The glass code disc of a motor's encoder needs a carrier on the shaft's rear end. Heights are measured from that end, away from the motor.

- Shaft: 7.99 mm across, with an M3 thread in its end. A keyway 2.05 mm wide, with its floor 2.8 mm from the axis, is open at the end and closes in a half round at -3.5 mm. It must set the disc's angle.
- Disc: 34 mm across, 1 mm thick, underside at 1 mm. Its bore is 10 mm with a flat 4.5 mm from the centre. It is bonded, and centred under a microscope while the glue sets.
- Below: a fixed carrier with its top at -5.7 mm and a 17 mm opening. A lamp holder rises from it, outside a radius of 10.2 mm.
- Above: a circuit board with a 12 mm opening, 3.4 mm up.
- Motion: up to 5000 rpm, with fast reversals. The screw must not touch the glass.
- 12,000 a year are needed.

The disc must run true, so the 8 mm bore and the disc's seat are turned in one chucking. Aluminium 6061-T6 keeps the inertia low.

An 18 mm flange supports the glass. It is 6 mm thick, so that a 2 mm pin can be pressed radially into its middle, 3 mm from each face. The 1.98 mm hole opens into the bore, where the pin's end runs in the keyway. The flange stops at -5 mm, 0.7 mm above the fixed carrier. Only a 12 mm nose goes on into the 17 mm opening.

A 9.94 mm pilot leaves 0.03 mm all round for glue and for centring the disc. Its milled flat, in line with the pin, sets the disc's angle. The pilot ends at 2.5 mm, 0.5 mm above the glass, so the M3 screw's head clamps on aluminium.

The part in build123d (millimetres):

```python
"""Encoder hub. On +x, its pin runs in the shaft's keyway and its flat clocks the disc."""

from build123d import *

EDGE = 0.3
METRIC = {2.5: (0.45, 2.05, 2.9), 3: (0.5, 2.5, 3.4), 4: (0.7, 3.3, 4.5)}
STUB_D = 8
STUB_END_AT = 96.5
GLUE = 0.03
HUB_D, HUB_SEAT_L, HUB_FLANGE_D, HUB_FLANGE_T, HUB_FLOOR = 12, 6, 18, 6, 2.5
DISC_BORE = 10
DISC_FLAT = 4.5
DISC_AT = STUB_END_AT + 1
HUB_PIN_HOLE = 1.98
HUB_PIN_AT = DISC_AT - HUB_FLANGE_T / 2
UP = (Align.CENTER, Align.CENTER, Align.MIN)


def half_section(points, radii=None):
    """A closed outline of (radius, z) to revolve about z; radii rounds the corners that it lists by number."""
    with BuildSketch() as outline:
        with BuildLine():
            Polyline(*points, close=True)
        make_face()
        for index, radius in (radii or {}).items():
            fillet(outline.vertices().sort_by_distance((*points[index], 0))[0], radius)
    return Plane.XZ * outline.sketch


def hub_profile():
    """The outside, from the mouth of the bore to the screw's seat; z = 0 bears on the shaft's end."""
    seat, r = DISC_AT - STUB_END_AT, DISC_BORE / 2 - GLUE
    return [(HUB_D / 2 - EDGE, -HUB_SEAT_L), (HUB_D / 2, EDGE - HUB_SEAT_L), (HUB_D / 2, seat - HUB_FLANGE_T), (HUB_FLANGE_D / 2, seat - HUB_FLANGE_T), (HUB_FLANGE_D / 2, seat),
            (r, seat), (r, HUB_FLOOR - EDGE), (r - EDGE, HUB_FLOOR)]


hole = METRIC[3][2] / 2
with BuildPart() as hub:
    revolve(half_section([*hub_profile(), (hole, HUB_FLOOR), (hole, 0), (STUB_D / 2, 0), (STUB_D / 2, EDGE - HUB_SEAT_L), (STUB_D / 2 + EDGE, -HUB_SEAT_L)]), Axis.Z)
    with Locations((DISC_FLAT - GLUE, 0, DISC_AT - STUB_END_AT)):
        Box(1, DISC_BORE, HUB_FLOOR, align=(Align.MIN, Align.CENTER, Align.MIN), mode=Mode.SUBTRACT)
    with Locations(Pos(Z=HUB_PIN_AT - STUB_END_AT) * Rot(Y=90)):
        Cylinder(HUB_PIN_HOLE / 2, HUB_FLANGE_D, align=UP, mode=Mode.SUBTRACT)

result = hub.part
```
